A small plastic gearmotor has to be tied to two beams of a robot's frame. Design the piece between them; 10,000 a year.

Datum: the output axis, x toward the car's rear, y across the beams.
- The gear case has a flat face against you. Three countersunk 2.5 mm screws (head 4.7 mm) come through your part into it at (-15.3, ±9.35) and (11.4, 0). Its nose passes through you from x = -7.5 to 4.75 and y = ±4.75, with 3 mm corners.
- A gear pin's open hole in that face, 1.5 mm wide at (-10.4, 0), must be covered.
- On your other side lie two 10 mm beams along x, centred on y = ±10. M3 screws come through them at x = -30 and 0. Their holes have 7 mm, 90 degree countersinks facing you.

Stay within y = ±15. A knock on the wheel pulls at two of the M3 screws with about 50 N each. Case screws may not stand proud under the beams.

The pull of 50 N a screw should go into metal threads and not into the plastic case, so I use a 2 mm plate of DC01 steel. It is a flat part with holes, made in a progressive die and blackened.

Two millimetres are thin for an M3 thread. Each of the four holes is therefore drawn into a collar 4 mm wide and 1 mm high, which gives 3 mm of thread. The collars point into the beams' countersinks, which are 5 mm wide at that depth. That leaves 0.5 mm of play all round, so that the plate lies flat. Collars of 5 mm would have none, and a small error of pitch would hold the plate off the beams.

Nor could a 5 mm collar be formed: round a 2.5 mm tapping hole it would take 14.7 mm³ of steel, and the hole yields only 9.8 mm³. At 4 mm the collar takes 7.7 mm³.

The slot for the nose has 0.1 mm of play all round. Ahead of it a web of 4.4 mm covers the pin's hole. Beyond the web the plate divides into two arms, 9 mm wide, that lie behind the beams and reach the front screws.

The three case screws sit in countersinks of 4.9 mm, 0.1 mm below the surface. At 29 mm the plate clears the limits by 0.5 mm on each side.

The model, in FreeCAD:

```python
"""Motor plate. Its two arms lie behind the drive beams."""

import math
import FreeCAD as App
import Part
from FreeCAD import Vector

UNIT = 10
M3 = 3
NOSE_X = (-7.5, 4.75)
NOSE_Y = (-4.75, 4.75)
NOSE_CORNER = 3
CASE_SCREW = 2.5
CASE_SCREW_HEAD = 4.7
CASE_SINK = 0.1
CASE_SCREWS = ((-15.3, 9.35), (-15.3, -9.35), (11.4, 0))
PLATE, PLATE_X, PLATE_Y, PLATE_GAP, PLATE_WEB, NOSE_PLAY = 2, (-35, 15), 14.5, 5.5, -12, 0.1
COLLAR, COLLAR_D = 1, 4  # height and width; drawn round each tapped hole, it enters the beam's countersink with play
PLATE_SCREWS = [(x, y) for x in (-3 * UNIT, 0) for y in (UNIT, -UNIT)]


def inside(span, by):
    return span[0] + by, span[1] - by


def posts(spots, d, z):
    """Round bosses or holes of diameter d from z[0] up to z[1]."""
    return [Part.makeCylinder(d / 2, z[1] - z[0], Vector(x, y, z[0])) for x, y in spots]


def blank(outline, thickness):
    """A flat piece through (x, y, corner radius) points."""
    points = [Vector(x, y, 0) for x, y, r in outline]
    arcs = []
    for i, (x, y, r) in enumerate(outline):
        corner = points[i]
        back = (points[i - 1] - corner).normalize()
        ahead = (points[(i + 1) % len(points)] - corner).normalize()
        half = back.getAngle(ahead) / 2
        reach = r / math.tan(half)
        middle = corner + (back + ahead).normalize() * (r / math.sin(half) - r)
        arcs.append((corner + back * reach, middle, corner + ahead * reach))
    edges = []
    for i, arc in enumerate(arcs):
        edges.append(Part.LineSegment(arcs[i - 1][2], arc[0]).toShape())
        edges.append(Part.Arc(*arc).toShape())
    return Part.Face(Part.Wire(edges)).extrude(Vector(0, 0, thickness))


def rounded_outline(x, y, corner):
    return [(x[i], y[j], corner) for i, j in ((1, 0), (1, 1), (0, 1), (0, 0))]


PLATE_OUTLINE = [(PLATE_X[1], -PLATE_Y, 5), (PLATE_X[1], PLATE_Y, 5), (PLATE_X[0], PLATE_Y, 2), (PLATE_X[0], PLATE_GAP, 2), (PLATE_WEB, PLATE_GAP, 2),
                 (PLATE_WEB, -PLATE_GAP, 2), (PLATE_X[0], -PLATE_GAP, 2), (PLATE_X[0], -PLATE_Y, 2)]  # x, y, corner radius
NOSE_SLOT = rounded_outline(inside(NOSE_X, -NOSE_PLAY), inside(NOSE_Y, -NOSE_PLAY), NOSE_CORNER)

part = blank(PLATE_OUTLINE, PLATE)
part = part.cut(blank(NOSE_SLOT, PLATE))
part = part.multiFuse(posts(PLATE_SCREWS, COLLAR_D, (PLATE, PLATE + COLLAR))).removeSplitter()
part = part.cut(posts(PLATE_SCREWS, M3, (0, PLATE + COLLAR)))

hole_r = CASE_SCREW / 2 + 0.1
sink_r = CASE_SCREW_HEAD / 2 + CASE_SINK
sink = sink_r - hole_r  # depth of the 90 degree countersink
for x, y in CASE_SCREWS:
    part = part.cut(Part.makeCylinder(hole_r, PLATE, Vector(x, y, 0)))
    part = part.cut(Part.makeCone(hole_r, sink_r, sink, Vector(x, y, PLATE - sink)))

result = part.removeSplitter()
Part.show(result)
```
